- The backbone of a swinging robot: it joins the middle of the body to two outer sides, through two hollow motors.
- Positions are from its middle, along the axis.
- Slit hubs with 16 mm bores clamp it from 108.5 to 129 mm on each side. A lip in each hub stops on its end.
- Slit collars with 16 mm bores sit at 33 to 47.5 mm on each side. One must be located exactly; the other is set at assembly.
- Between hub and collar, a rotor with an 18 mm bore turns round it.
- Cables run inside and branch off between the collars. The largest plug measures 12.5 mm across corners.
- Hubs and the located collar are keyed by 2.5 mm dog points, at ±125 and 38.5 mm. With Z along the axis and the cables leaving toward -Y, the one at +125 mm enters from +X, the other two from -X.
- Worst loads: 8.8 N m of bending at a hub, 2.2 N m of torque.
- Two a year.

Inside, a 12.5 mm plug must pass; outside, an 18 mm rotor turns. A 13 mm bore and a 15.97 mm outside leave 1 mm of air round the tube and a wall of about 1.5 mm. Bending of 8.8 N m then gives 39 N/mm², easy for stainless 304. In aluminium the same thin wall would bend about three times as far.

I start from 18 mm tube and turn it down from both ends, to 258 mm overall. The full diameter left in the middle forms two shoulders. One, at 33 mm, locates its collar. The other stands 0.3 mm clear of its collar, so that one can settle where the body's frame puts it.

Both seats are ground in one holding, so that the two motors share an axis. A slot of 44 × 8 mm in one wall lets the cables out. Three 2.6 mm holes take the dog points. Tumbling removes burrs that would cut the cables.

CAD program (CadQuery, mm):

```python
"""Spine. Joins the three parts of the body through the hollow motors, so that the arms can pass between them"""

import cadquery as cq

EDGE_BREAK = 0.4
ARM_T = 6
DISC_T = 4
MOTOR_L = 45
ARM_Y = 57
SPINE_TUBE, SPINE_D, SPINE_BORE, SPINE_FLOAT = 18, 15.97, 13, 0.3  # the far collar stands that much off its shoulder
SPINE_SLOT_L, SPINE_SLOT_W, DOG_HOLE = 44, 8, 2.6
COLLAR_T = 11
HUB_T = 18.5
HUB_LIP = 1.5
HUB_CLAMP_Z = 13
CARRIER_Y = 44
MOTOR_Y = ARM_Y + ARM_T + DISC_T
CHEEK_Y = MOTOR_Y + MOTOR_L
HUB_FACE = CHEEK_Y + HUB_T
SPINE_L = 2 * (HUB_FACE - HUB_LIP)
SPINE_SHOULDERS = (SPINE_FLOAT + COLLAR_T - CARRIER_Y, CARRIER_Y - COLLAR_T)
DOG_HOLES = [(1, CHEEK_Y + HUB_CLAMP_Z), (-1, CARRIER_Y - COLLAR_T / 2), (-1, -CHEEK_Y - HUB_CLAMP_Z)]  # side and place: near hub, near collar, far hub

tube = (
    cq.Workplane("XY")
    .workplane(offset=SPINE_SHOULDERS[0])
    .circle(SPINE_TUBE / 2)
    .extrude(SPINE_SHOULDERS[1] - SPINE_SHOULDERS[0])
)
spine = (
    cq.Workplane("XY")
    .circle(SPINE_D / 2)
    .extrude(SPINE_L / 2, both=True)
    .union(tube)
    .faces(">Z")
    .workplane()
    .hole(SPINE_BORE)
    .faces("<Z or >Z")
    .edges()
    .chamfer(EDGE_BREAK)
)
for side, z in DOG_HOLES:
    spine = spine.cut(cq.Workplane("YZ", origin=(0, 0, z)).circle(DOG_HOLE / 2).extrude(side * SPINE_D))

# the cables leave here for the controller and the battery
spine = spine.cut(cq.Workplane("XZ").slot2D(SPINE_SLOT_L, SPINE_SLOT_W, 90).extrude(SPINE_D))

result = spine
```
